This side rail guides racks 355 mm wide on a 382 mm chain conveyor and holds its shafts; 600 are needed a year. Count from the inner end, the underside and the conveyor's middle. The drive shaft, 35 mm in and 40 up, ends in a bearing of 26 x 8 mm that starts 190 mm from the middle. The idler shaft, 335 in and 40 up, also ends at 190, is held by an M6 end screw and must shift 9.5 mm to tension the chain.

A chain support bears on the rail at 190 mm, with M5 screws at 95, 185 and 275 mm, 49 up; it brings 500 N, 21 mm inward. Ties lie below, with M5 screws 15 and 357 mm in, 185 from the middle. Racks run 67 mm up, and their lowest board is 34 mm higher. A 6 mm cable crosses at 295 mm, 2.2 mm into the rail's height. Frame posts stand 208.5 mm from the middle.

The rail needs a thick web for bearings and threads, but flanges only at top and bottom. At 600 a year an extrusion in 6063-T6 pays: it saves milling an 11 x 61 mm hollow along every piece. The section is 85 x 25 mm with a 14 mm web and 12 mm flanges. Its inner edge leaves the rack 1.5 mm of play, and its top stands 18 mm above the rack's underside, well below the lowest board.

The bearing seat is 8.3 mm deep, deeper than the ring, so tightening the ties can't pinch it. A 22 mm relief behind it clears the inner ring. The idler's screw moves in a 6.6 mm slot inside a 22 mm counterbore. The chain support's M5 threads are blind, and the ties' threads go through the lower flange.

Both ends of the top flange are cut back 5 mm over 25 mm to lead racks in. A 13 x 7 mm notch passes the cable. Three shallow grooves run along the outside.

The part in FreeCAD (millimetres):

```python
"""Rear rail. x runs from the inner end and z up from the underside. y = 0 is the outer face, 204 mm from the conveyor's middle, and -y is inward.
SHAFT_Z and BED_SCREW_Z count from under the ties, 5 mm lower."""

import FreeCAD as App
import Part
from FreeCAD import Vector

X, Y, Z = Vector(1, 0, 0), Vector(0, 1, 0), Vector(0, 0, 1)
SIDES = (-1, 1)
PITCH = {3: 0.5, 4: 0.7, 5: 0.8, 6: 1, 8: 1.25, 10: 1.5, 16: 2}
CLEAR = {3: 3.4, 4: 4.5, 5: 5.5, 6: 6.6, 8: 9, 10: 11, 16: 17}
LEAD_IN = 0.5
BASE_L = 890
TOWER_W = 508
RACK_L = 355
RAIL_L, RAIL_H, RAIL_W, RAIL_WEB, RAIL_FLANGE = BASE_L - TOWER_W, 85, 25, 14, 12
RAIL_GROOVES, GROOVE_W, GROOVE_DEPTH = (20, 46, 72), 3, 1.5
RAIL_IN = RACK_L / 2 + 1.5  # guides the rack
RAIL_OUT = RAIL_IN + RAIL_W
TIE_W = 30
TIE_T = 5
TIE_X = (TIE_W / 2, RAIL_L - 25)  # inner tie, outer tie
RAIL_SCREW_Y = 185
CHAIN_PITCH = 9.525
CHAIN_LINKS = 78
SPROCKET_TEETH = 15
CHAIN_SPAN = (CHAIN_LINKS - SPROCKET_TEETH) / 2 * CHAIN_PITCH
SHAFT_X, SHAFT_Z = (35, 35 + CHAIN_SPAN), 45  # drive shaft, idler shaft
IDLER_SINK, TAKE_UP = (22, 8), 9.5  # counterbore of its screws, and their travel in it: one pitch, which is two links of chain
B6000 = (10, 26, 8)
BEARING_SEAT, BEARING_DEPTH = B6000[1], B6000[2] + 0.3  # H7, so that the rails slide on and off; deeper than the ring, so that the ties can't pinch them
BEARING_WINDOW, BEARING_RELIEF = 22, 1.2
RAIL_FLARE, RAIL_NOTCH, RAIL_NOTCH_X = (25, 5), (13, 7), 295  # lead-in for the rack at both ends; way for a cable under the rear rail
BED_SCREW_X = (95, 185, 275)
BED_SCREW_Z = 54


def holes(points, way, d, depth):
    return [Part.makeCylinder(d / 2, depth, Vector(*p), way) for p in points]


def cones(points, way, d0, d1, depth):
    return [Part.makeCone(d0 / 2, d1 / 2, depth, Vector(*p), way) for p in points]


def blind_threads(points, way, size, depth):
    """Tapped to depth, and drilled two pitches further."""
    core, drilled = round(size - PITCH[size], 1), depth + 2 * PITCH[size]
    tips = [Vector(*p) + way * drilled for p in points]
    return holes(points, way, size, depth) + holes(points, way, core, drilled) + cones(tips, way, core, 0, 0.3 * core)


def seats(points, way, d, depth):
    """A fitting bore with its lead-in."""
    return holes(points, way, d, depth) + cones(points, way, d + 2 * LEAD_IN, d, LEAD_IN)


def shape(points):
    return Part.Face(Part.makePolygon(points + points[:1]))


def slot(x, z, travel, d):
    """A slot along x, in the outer face."""
    x0, x1, r = x - travel / 2, x + travel / 2, d / 2
    return Part.Face(Part.Wire([
        Part.LineSegment(Vector(x0, 0, z - r), Vector(x1, 0, z - r)).toShape(),
        Part.Arc(Vector(x1, 0, z - r), Vector(x1 + r, 0, z), Vector(x1, 0, z + r)).toShape(),
        Part.LineSegment(Vector(x1, 0, z + r), Vector(x0, 0, z + r)).toShape(),
        Part.Arc(Vector(x0, 0, z + r), Vector(x0 - r, 0, z), Vector(x0, 0, z - r)).toShape(),
    ]))


def rail_section():
    """Across the extrusion: inward from its outer face, and up."""
    grooves = [p for z in RAIL_GROOVES[::-1] for p in ((0, z + GROOVE_W / 2), (GROOVE_DEPTH, z + 0.5), (GROOVE_DEPTH, z - 0.5), (0, z - GROOVE_W / 2))]
    hollow = [(RAIL_W, RAIL_FLANGE), (RAIL_WEB + 1, RAIL_FLANGE), (RAIL_WEB, RAIL_FLANGE + 1), (RAIL_WEB, RAIL_H - RAIL_FLANGE - 1), (RAIL_WEB + 1, RAIL_H - RAIL_FLANGE), (RAIL_W, RAIL_H - RAIL_FLANGE)]
    return [(0, 1), (1, 0), (RAIL_W, 0), *hollow, (RAIL_W, RAIL_H - 2), (RAIL_W - 2, RAIL_H), (2, RAIL_H), (0, RAIL_H - 2), *grooves]


def rail_flares():
    """The two lines along which the top flange is cut back, each from its narrow to its wide end."""
    length, depth = RAIL_FLARE
    return [((end - s * length, -RAIL_W), (end, depth - RAIL_W)) for end, s in zip((0, RAIL_L), SIDES)]


drive, idler = [(x, SHAFT_Z - TIE_T) for x in SHAFT_X]
rail = shape([Vector(0, -y, z) for y, z in rail_section()]).extrude(X * RAIL_L)

cuts = []
for start, end in rail_flares():
    corners = [Vector(x, y, RAIL_H) for x, y in (start, end, (end[0], -RAIL_W))]
    cuts.append(shape(corners).extrude(Z * -RAIL_FLANGE))
cuts += seats([(drive[0], -RAIL_WEB, drive[1])], Y, BEARING_SEAT, BEARING_DEPTH)
cuts += holes([(drive[0], -RAIL_WEB, drive[1])], Y, BEARING_WINDOW, BEARING_DEPTH + BEARING_RELIEF)  # clears the inner ring
cuts += holes([(idler[0], 0, idler[1])], Y * -1, *IDLER_SINK)
cuts.append(slot(*idler, TAKE_UP, CLEAR[6]).extrude(Y * -RAIL_WEB))
cuts += blind_threads([(x, -RAIL_WEB, BED_SCREW_Z - TIE_T) for x in BED_SCREW_X], Y, 5, 9.5)
cuts += holes([(x, RAIL_SCREW_Y - RAIL_OUT, 0) for x in TIE_X], Z, 5, RAIL_FLANGE)
cuts.append(Part.makeBox(RAIL_NOTCH[0], RAIL_W, RAIL_NOTCH[1], Vector(RAIL_NOTCH_X - RAIL_NOTCH[0] / 2, -RAIL_W, 0)))

for tool in cuts:
    rail = rail.cut(tool)

result = rail.removeSplitter()
Part.show(result)
```
